What it is: the front half of the toy robot's left forearm. Closed on the back half, it swivels by hand on the elbow and holds the hand.

Distances run down the arm from the middle of the elbow.

- Elbow: a journal 11.7 mm across starts at 8.5 mm. A flange 15.3 mm across follows at 12.7 mm. A rubber ring in the journal, about 12.6 mm over its outside when fitted, sits at 10.6 mm and should give the swivel its friction.
- Hand: an eight-sided neck 17.5 mm across flats, with a 22.1 mm flange whose near face is 2 mm inside the forearm's end. The hand does not turn.
- Back half: joins on the arm's middle plane, with 2.6 x 8 mm tapping screws from behind at 19.5 and 34 mm and sockets 5.2 mm across and 1 mm deep.
- Style: bulky and armoured.
- Load: a 67 N pull along the arm, shared with the back half.
- 100,000 a year.

Both joints are flanges caught behind walls, so the forearm is two shells that close round them. Each is injection moulded in ABS with a 1.25 mm skin and needs no side core.

At the top the wall is thickened to 3.7 mm and bored to 12 mm. That gives the journal a bearing long enough to cover the rubber ring, which is pinched between bore and groove. The 15.3 mm flange overlaps the bore by 1.65 mm all round. Half of 67 N on half that ring is about 1 MPa.

At the wrist, an eight-sided opening of 17.7 mm keys the hand, and its flange bears on the end wall.

The body swells to about 39 mm across and ends 51.5 mm below the elbow. Armour 0.9 mm high and a small 1.5 mm rib give it relief. Their edges are drafted toward the front, so they leave the mould with the skin. Two bosses on the middle line take the screws, and their spigots line up the halves.

CAD program (build123d, mm):

```python
"""Claw forearm front. The origin is the middle of the elbow and z points up the arm, so distances down the arm are negative z; the front is -y."""

import math
from functools import cache
from build123d import *

def slope(angle):
    return math.tan(math.radians(angle))


def toward(start, length, angle):
    """The point at that length from start, angle degrees from the second axis toward the first."""
    return (start[0] + length * math.sin(math.radians(angle)), start[1] + length * math.cos(math.radians(angle)))


def both_sides(half):
    """A closed outline from its right half; corners are (u, v) or (u, v, radius)."""
    return [*half, *((-u, *rest) for u, *rest in reversed(half) if u)]


def flipped(corners):
    return [(-u, *rest) for u, *rest in corners]


def box(u0, u1, v0, v1, r=0):
    return [(u0, v0, r), (u1, v0, r), (u1, v1, r), (u0, v1, r)]


def polygon(across_flats, sides=8):
    """A regular polygon with its corners on the axes, so that every flat has draft."""
    return [toward((0, 0), across_flats / 2 / math.cos(math.pi / sides), 360 * k / sides) for k in range(sides)]


WALL, RIB = 1.25, 1.1
RIB_DRAFT = 0.6
FIT = 0.1
LEAD_IN = 0.3
PILOT_D, CLEAR_D, BOSS_D = 2.1, 2.8, 5.2
WELL_D, WELL_WALL, SEAT_H = 5.4, 1.1, 2.6
SPIGOT_D, SPIGOT_H = 5.0, 1.0
PIN_D, PIN_H = 2.0, 2.5
FRONT = 1
BACK = -1
ACROSS = Plane.XZ  # parting of torso, head and arms: (x, z), heights toward the front
FOREARM_TOP = 8.5
SWIVEL_D = 12
SWIVEL_L = 3.7
CLAW_ARM = [(FOREARM_TOP - 0.1, 0), (FOREARM_TOP + 0.7, 14.2, 4), (22, 20, 24), (37.5, 19.2, 16), (46.5, 12.8), (50, 0)]
CLAW_CUFF = [(41, 0), (45.4, 15, 1), (50.6, 14.6, 1.5), (51.5, 0)]
GUN_ARM = [(FOREARM_TOP - 0.1, 0), (FOREARM_TOP + 0.7, 13.2, 3), (21, 17.6, 24), (36.5, 17.4, 20), (44.5, 12.2), (49, 0)]
GUN_CUFF = [(39, 0), (43.2, 14.4, 1), (52, 13.8, 1), (52.4, 12.5), (56.5, 12.3, 6), (60.6, 10.2, 1.5), (61.3, 0)]
WRIST, GUN_END = CLAW_CUFF[-1][0], GUN_CUFF[-1][0]
ARMOUR_H = 0.9
CLAW_ARMOUR = [(-1.5, -11), (0, -21), (10, -28.5), (9.5, -43), (26, -43), (26, -11)]
GUN_ARMOUR = both_sides([(2.5, -12.5), (2.5, -20.5), (9, -27), (10, -42)])
GUN_BLOCK, GUN_BLOCK_H = box(-5, 2, -38, -25, 1), 2.2
GUN_RIBS, CLAW_RIB, ARM_RIB_H = [box(-7.6, -6.2, -36, -27), box(3.2, 4.6, -36, -27)], box(1.5, 5.5, -16.5, -12, 0.6), 1.5
ELBOW_PAD, ELBOW_PAD_W = [(12, -11.8), (24, -11.8), (24, -17), (12, -17)], 10  # above each knob
KNOB, KNOB_Z = [(-9, 0), (-9, 7.8), (-3.4, 7.4, 0.8), (-2.9, 6.4), (0.9, 0, 8)], -25
CLAW_KNOB_X, GUN_KNOB_X, GUN_PAD = -23.2, 22, [(16, -33), (19, -33.5, 1), (18.2, -39, 6), (15, -44.5, 1), (12.5, -43.5)]
FOREARM_SCREWS = [(0, -19.5), (0, -34)]
WRIST_AF, GUN_AF = 17.5, 14.6


def outline(corners, grow=0.0):
    """A face from corners (u, v) or (u, v, radius), grown outward. A radius that has no room shrinks to fit."""
    given, count = [Vector(c[0], c[1]) for c in corners], len(corners)
    hand = math.copysign(1, sum(a.cross(b).Z for a, b in zip(given, given[1:] + given[:1])))
    ways = [((p - given[k - 1]).normalized(), (given[(k + 1) % count] - p).normalized()) for k, p in enumerate(given)]
    points = [p + Vector(a.Y + b.Y, -a.X - b.X) * (hand * grow / (1 + a.dot(b))) for p, (a, b) in zip(given, ways)]
    halves = [math.acos(min(a.dot(b), 1)) / 2 for a, b in ways]
    radii = [max(c[2] + grow * math.copysign(1, hand * a.cross(b).Z), 0.2) if len(c) > 2 and c[2] else 0 for c, (a, b) in zip(corners, ways)]
    wants = [r * math.tan(half) for r, half in zip(radii, halves)]
    shares = [0.94 * (points[k] - points[k - 1]).length / (wants[k] + wants[k - 1] + 1e-9) for k in range(count)]
    stops, edges = [], []
    for k, (p, (a, b), half) in enumerate(zip(points, ways, halves)):
        leg = wants[k] * min(1, shares[k], shares[(k + 1) % count])
        stops.append((p - a * leg, p + b * leg, p + (b - a).normalized() * leg * math.tan(half / 2) if leg else None))
    for (start, end, middle), (following, _, _) in zip(stops, stops[1:] + stops[:1]):
        edges += [Edge.make_three_point_arc(start, middle, end)] if middle is not None else []
        edges.append(Edge.make_line(end, following))
    face = Face(Wire(edges))
    return face if face.normal_at().Z > 0 else -face


def prism(plane, corners, h0, h1, draft=0.0, grow=0.0):
    """The outline raised from height h0 to h1 over the plane; it widens by the draft on the way (narrows, if negative)."""
    faces = [plane.offset(h) * outline(corners, grow + slope(draft) * abs(h - h0)) for h in (h0, h1)]
    if not draft:
        return Solid.extrude(faces[0], plane.z_dir * (h1 - h0))
    return Solid.make_loft([f.outer_wire() for f in faces], ruled=True)


def post(plane, at, d, h0, h1, draft=0.0):
    """A round post or hole at (u, v), d across at height h0, widening by the draft toward h1."""
    base = Plane(plane.from_local_coords((*at, h0)), plane.x_dir, plane.z_dir * (h1 - h0))
    if not draft:
        return Solid.make_cylinder(d / 2, abs(h1 - h0), base)
    return Solid.make_cone(d / 2, d / 2 + slope(draft) * abs(h1 - h0), abs(h1 - h0), base)


def rib(plane, corners, side, start=-1.2, reach=36):
    """A rib or block that stands on a shell's inside and rises to the height start."""
    return prism(plane, corners, side * start, side * reach, RIB_DRAFT)


def turned(profile, origin, way, seam, inset=0.0):
    """The profile (along, radius) or (along, radius, corner radius), from axis to axis, revolved; it starts in the direction seam."""
    whole = [*profile, *((a, -r, *corner) for a, r, *corner in reversed(profile[1:-1]))]
    face = (outline(whole, -inset) & outline(box(-300, 300, 0, 300))).faces()[0]
    return Solid.revolve(Plane(origin, way, Vector(way).cross(Vector(seam))) * face, 360, Axis(origin, way))


def beyond(plane, side):
    """All that lies past the parting for the half on that side."""
    return prism(plane, box(-400, 400, -400, 400), 0, -side * 400)


def lead_in(plane, at, d, height, way, size=LEAD_IN):
    """The chamfer at the mouth of a bore that starts at that height and runs up (1) or down (-1)."""
    return post(plane, at, d + 2 * (size + 0.1), height - way * 0.1, height + way * (size + 0.1), -45)


def screw_bosses(plane, places, side):
    """Hollow bosses for tapping screws, from the parting to the skin."""
    return [post(plane, p, BOSS_D, -side * 3, side * 36, RIB_DRAFT) - post(plane, p, PILOT_D + 0.04, -side * 4, side * 37, -0.52) for p in places]


def spigots(plane, places, side):
    """The ends of the bosses, which enter the other half and locate it."""
    nose = side * (LEAD_IN - SPIGOT_H)
    return [post(plane, p, SPIGOT_D, side * 0.5, nose) + post(plane, p, SPIGOT_D, nose, -side * SPIGOT_H, -45) - post(plane, p, PILOT_D, side, -side * 2) for p in places]


def well_walls(plane, places, side):
    return [post(plane, p, WELL_D + 2 * WELL_WALL, -side * 3, side * 36, RIB_DRAFT) for p in places]


def wells(plane, places, side):
    """For each screw: the well for its head, the clearance hole and the socket for the other half's spigot."""
    steps = [(WELL_D, SEAT_H, 40, RIB_DRAFT), (CLEAR_D, -1, SEAT_H + 1, 0), (SPIGOT_D + 2 * FIT, -1, SPIGOT_H, 0)]
    return [post(plane, p, d, side * h0, side * h1, draft) for p in places for d, h0, h1, draft in steps] + [lead_in(plane, p, SPIGOT_D + 2 * FIT, 0, side) for p in places]


def pin_sockets(plane, places, side):
    return [post(plane, p, PIN_D + 2.3, -side * 3, side * 36, RIB_DRAFT) - post(plane, p, PIN_D + 0.22, -side * 4, side * 37, -0.52) - lead_in(plane, p, PIN_D + 0.15, 0, side) for p in places]


def pin_posts(plane, places, side):
    return [post(plane, p, PIN_D + 0.8, -side * 3, side * 36, RIB_DRAFT) for p in places]


def pins(plane, places, side):
    return [post(plane, p, PIN_D, side * 0.5, -side * PIN_H, -1) for p in places]


def fixings(plane, screws, dowels, side, heads):
    """What stands inside a half shell to join it to the other: wells and pins on the side of the screw heads, else bosses and sockets."""
    if side == heads:
        return well_walls(plane, screws, side) + pin_posts(plane, dowels, side)
    return screw_bosses(plane, screws, side) + pin_sockets(plane, dowels, side)


def finish_fixings(shell, plane, screws, dowels, side, heads):
    """The shell with its screw wells and pins, or with its spigots."""
    with BuildPart() as half:
        add(shell)
        if side == heads and screws:
            add(wells(plane, screws, side), mode=Mode.SUBTRACT)
        add(pins(plane, dowels, side) if side == heads else spigots(plane, screws, side))
    return half.part


@cache
def forearm_form(gun, side, inset):
    seam = (0, side, 0)
    skin = lambda depth: turned(GUN_ARM if gun else CLAW_ARM, (0, 0, 0), (0, 0, -1), seam, depth)
    knob_x = GUN_KNOB_X if gun else CLAW_KNOB_X
    with BuildPart() as form:
        add([skin(inset), turned(GUN_CUFF if gun else CLAW_CUFF, (0, 0, 0), (0, 0, -1), seam, inset)])
        add(turned(KNOB, (knob_x, 0, KNOB_Z), (math.copysign(1, knob_x), 0, 0), seam, inset))
        if inset:  # the top is thick, for the swivel
            add(turned([(37, 0), (37, 13.6), (46.8, 11.2), (47.4, 0)], (0, 0, 0), (0, 0, -1), seam))
            add(turned([(0, 0), (0, 25), (FOREARM_TOP + SWIVEL_L + 1.2, 25), (FOREARM_TOP + SWIVEL_L - 0.1, 0)], (0, 0, 0), (0, 0, -1), seam, WALL - inset), mode=Mode.SUBTRACT)
        else:
            add(skin(-ARMOUR_H) & prism(ACROSS, GUN_ARMOUR if gun else CLAW_ARMOUR, -side, side * 25, -RIB_DRAFT))
            add([skin(-ARM_RIB_H) & prism(ACROSS, corners, side * 10, side * 25, -RIB_DRAFT) for corners in (GUN_RIBS if gun else [CLAW_RIB])])
            add(skin(-ARMOUR_H) & prism(ACROSS, ELBOW_PAD if gun else flipped(ELBOW_PAD), -side, side * ELBOW_PAD_W / 2, -3))
            if gun:
                add([skin(-GUN_BLOCK_H) & prism(ACROSS, GUN_BLOCK, side * 10, side * 25, -2), prism(ACROSS, GUN_PAD, -side, side * 4.5, -8)])
            add(beyond(ACROSS, side), mode=Mode.SUBTRACT)
    return form.part


def forearm_openings(gun):
    end = GUN_END if gun else WRIST
    return [post(Plane.XY, (0, 0), SWIVEL_D, 2 - FOREARM_TOP, -FOREARM_TOP - SWIVEL_L - 2), prism(Plane.XY, polygon((GUN_AF if gun else WRIST_AF) + 2 * FIT), WALL + 1.9 - end, -end - 2)]


gun = False
side = FRONT

with BuildPart() as room:
    add(forearm_form(gun, side, WALL))
    add(beyond(ACROSS.offset(-side), side), mode=Mode.SUBTRACT)
    add(fixings(ACROSS, FOREARM_SCREWS, [], side, BACK), mode=Mode.SUBTRACT)
    if gun:  # a rib behind the barrels' flange
        z = WALL + 2 - GUN_END
        add(rib(ACROSS, box(-14, 14, z, z + RIB), side, reach=15), mode=Mode.SUBTRACT)
with BuildPart() as shell:
    add(forearm_form(gun, side, 0))
    add(room.part, mode=Mode.SUBTRACT)
    add(forearm_openings(gun), mode=Mode.SUBTRACT)

result = finish_fixings(shell.part, ACROSS, FOREARM_SCREWS, [], side, BACK)
```
